Between a spin coater's wet side and its electrics stands a sheet steel wall, lowered into place with the welded cabinet. The gap under its edge has to be closed against solvent vapour.
- Gap: 4.2 mm nominal, between the flat aluminium base and the wall's 1.2 mm thick edge. Welding makes it vary.
- Length: 302 mm, between two toes of the wall that reach down past the base. They pass through notches in the base's edges, 10 mm wide and 12 mm long, which run 2 mm past each toe toward the strip.
- Two brackets, each 30 mm wide, stand on the base against the wall's wet side, centred 50 mm before and behind the middle of that length. They must sit on bare metal.
- Free width on the base: 21 mm on the wet side of the wall, 12 mm on the other.
- It must stay put while the cabinet comes down from above, and the cabinet's own screws must be able to close it.
- Acetone and PGMEA vapour, 18 to 25 °C.
- 120 a year.

A gap that varies calls for something soft and thick rather than a firm rubber strip. I use closed-cell EPDM sponge, 6 mm thick, which the wall squeezes to 4.2 mm, or by 30%. It still touches if the gap opens by almost 1.8 mm more. Closed cells keep vapour from seeping through the sponge itself, and EPDM stands acetone.

The strip is 12 mm wide and 302 mm long. The wall's edge runs near its middle, with 6 mm of sponge on the wet side and 4.8 mm on the other, so a cabinet set down slightly to one side still lands on it.

The ends are not closed by the strip alone. Its last 2 mm at each end hang over the notch in the base, and vapour could pass beneath them, round the toe. So once the cabinet is screwed down, both notches are packed from below with butyl putty, over their full 10 × 12 mm and on both sides of the toe. Butyl stands acetone as EPDM does. Whoever lifts the cabinet off again has to clear the putty out and pack the notches anew.

At each bracket a notch of 6 × 34 mm takes away the wet half. The half that remains still lies under the full thickness of the wall. The notch is 4 mm longer than the bracket is wide, which gives 2 mm of play at each end. With a notch of only 30 mm, a strip stuck down or a bracket welded 1 mm out of place would leave sponge under the bracket's foot, which must sit on bare metal.

It is laser cut from sheet with adhesive on its underside, which holds it to the base as the cabinet comes down.

CAD program (build123d, mm):

```python
"""Bulkhead gasket. Stuck to the base under the bulkhead's edge, and notched round its two tabs."""

from build123d import *

GASKET_T = 6
SHEET = 1.2
DEPTH = 326
CABINET_W = 342
AXIS_Y = DEPTH / 2
BULKHEAD_GASKET_W = 12
BULKHEAD_TOE = 12
TAB_W = 30
TAB_PLAY = 2  # at each end of a notch, for a strip or a tab out of place
CABINET_TABS = [  # x, y, heading of all the cabinet's brackets, y from the machine's front; the last two stand against this wall
    *[(x, SHEET, 90) for x in (-315, -229, -35)], *[(SHEET - CABINET_W, AXIS_Y + y, 0) for y in (-100, 0, 100)], *[(-SHEET, AXIS_Y + y, 180) for y in (-50, 50)]]

with BuildPart() as gasket:
    with BuildSketch():
        Rectangle(BULKHEAD_GASKET_W, DEPTH - 2 * BULKHEAD_TOE)  # its ends hang over the base's notches, which are packed with putty
        with Locations(*[(0, y - AXIS_Y) for _, y, _ in CABINET_TABS[-2:]]):
            Rectangle(BULKHEAD_GASKET_W, TAB_W + 2 * TAB_PLAY, align=(Align.MAX, Align.CENTER), mode=Mode.SUBTRACT)
    extrude(amount=GASKET_T)

result = gasket.part
```
